The work chuck of a seam welder head turns on a spindle in two 6004 bearings, which sit in a flanged sleeve. A ring over the sleeve keeps them from coming out upward. Datum: top face of the sleeve's flange, on the spindle axis.

- The flange is 71 mm across, with four M4 clearance holes on a 59 mm circle and threads in the plate below.
- The upper bearing is 42 mm across and level with the flange. Only its outer ring may be touched, from 37 mm diameter outward.
- A pulley hub, 26 mm across, turns in the middle. The pulley's rim, 67 mm across, turns 5 mm above the datum.
- Pulling the work nest off its magnets lifts the spindle with about 35 N.
- The yearly number is 30.

Height is what is short here: the pulley turns 5 mm above the flange and covers the screws. The ring is 4 mm thick, which leaves 1 mm, and its four M4 holes are countersunk so that no head stands up.

Bearing and flange are level, so a flat underside serves both. The 37 mm bore overlaps the bearing's outer ring by 2.5 mm all round, keeps off the turning parts and leaves 5.5 mm round the pulley's hub.

The outside matches the flange at 71 mm. On the 59 mm screw circle the countersinks, 9 mm wide, then keep 1 mm to the rim's chamfer.

The same four screws hold ring and sleeve to the plate. A pull of 35 N is only 9 N for each, so 6061-T6 is ample. The ring is turned from bar and then drilled.

The part in build123d (millimetres):

```python
"""Bearing ring."""

import math
from build123d import *

QUILL_FLANGE_D = 71
QUILL_CIRCLE = 59
QUILL_CLEAR = 37
RING_T = 4
CLEAR = {3: 3.4, 4: 4.5, 5: 5.5, 6: 6.6, 8: 9}
LEAD_IN = 0.5
Z = Vector(0, 0, 1)
UP = (Align.CENTER, Align.CENTER, Align.MIN)
CUT = Mode.SUBTRACT


def circle(d, count=4, start=45):
    return [(d / 2 * math.cos(a), d / 2 * math.sin(a)) for a in (math.radians(start + k * 360 / count) for k in range(count))]


def level(places, z):
    return [(x, y, z) for x, y in places]


def toward(at, way, x_dir=None):
    """A place whose z points along way."""
    return Plane(origin=at, x_dir=x_dir, z_dir=way).location


def drill(places, way, d, deep, mode=CUT):
    with Locations(*[toward(p, way) for p in places]):
        Cylinder(d / 2, deep, align=UP, mode=mode)


def lead_in(places, way, d, size=LEAD_IN):
    with Locations(*[toward(p, way) for p in places]):
        Cone(d / 2 + size, d / 2, size, align=UP, mode=CUT)


def countersink(places, way, m, thick):
    drill(places, way, CLEAR[m], thick)
    lead_in(places, way, m, 0.62 * m)


def spacer_ring(bore, outside, length):
    with BuildPart() as ring:
        Cylinder(outside / 2, length, align=UP)
        chamfer(ring.edges().filter_by(GeomType.CIRCLE), LEAD_IN)
        Hole(bore / 2)
    return ring.part


with BuildPart() as ring:
    add(spacer_ring(QUILL_CLEAR, QUILL_FLANGE_D, RING_T))
    countersink(level(circle(QUILL_CIRCLE, 4, 0), RING_T), -Z, 4, RING_T)

result = ring.part
```
